The steel body of a DC motor is too thin to return its magnets' flux alone. This piece adds a path outside it.
- Body: 42 mm across, wall 1.8. Lengths run from its front face.
- Magnets inside: two arcs of 130°, centred left and right, from 7.5 to 42.5. Each side of the body must return 0.17 mWb, at no more than about 1.7 T in the plain wall.
- The body's front edge is rounded over the first 3 mm, and air leaves through slots from 44 on; keep both clear.
- A window underneath, 2.7 wide, from 8.4 to 10.6, is there to stop the piece turning or sliding.
- It goes on from the front after the body is plated, with no heat or glue.
- The motor must pass through a 50 mm bore.
- 500,000 a year, in dry air.

At 1.7 T, 0.17 mWb needs 100 mm² of steel. The body gives 1.8 x 35 = 63, so about 37 is missing. A strip of DC01, 1.25 thick and 33 long, adds 41 mm² and brings the outside to about 44.5 mm.

I shear it from strip and wrap it into an open ring, which wastes far less steel than a drawn tube. It is wrapped tighter than the body, so it grips by its own spring. The 10.5 mm gap sits over the middle of one magnet. There the flux parts to both sides, so the gap costs almost nothing; between the magnets it would cut the path where the flux is greatest.

The ring lies from 8.5 to 41.5, clear of the rounded edge and the slots. At its front edge, a lug 2.5 wide and 2 long is staked 0.7 inward into the window and locks the ring both ways.

CAD program (FreeCAD, mm):

```python
"""Flux ring.

z runs to the rear from the ring's front edge, which lies 8.5 behind the body's front face; -y points down, to the window.
"""

import math

import FreeCAD as App
import Part
from FreeCAD import Vector

GLUE = 0.05
CAN_D = 42
RING_T = 1.25
RING_L = 33
RING_GAP = 10.5
RING_GRIP = 0.08
RING_LUG_W, RING_LUG_L, RING_LUG_H = 2.5, 2, 0.7  # its front edge is staked into a window under the can
RING_IN = (CAN_D - RING_GRIP) / 2
RING_ARC = 360 - 2 * math.degrees(math.asin(RING_GAP / 2 / RING_IN))


def arc_band(inner, outer, start, end, length):
    sector = Part.makeCylinder(outer, length, Vector(0, 0, 0), Vector(0, 0, 1), end - start)
    band = sector.cut(Part.makeCylinder(inner, length))
    return band.rotated(Vector(0, 0, 0), Vector(0, 0, 1), start)


staked = True

ring = arc_band(RING_IN, RING_IN + RING_T, -RING_ARC / 2, RING_ARC / 2, RING_L)
if staked:
    half = math.degrees(RING_LUG_W / 2 / RING_IN)
    lug, dent = [
        arc_band(r - RING_LUG_H, r + GLUE, -90 - half, -90 + half, RING_LUG_L)
        for r in (RING_IN, RING_IN + RING_T)
    ]
    ring = ring.fuse(lug).cut(dent).removeSplitter()

result = ring
Part.show(result)
```
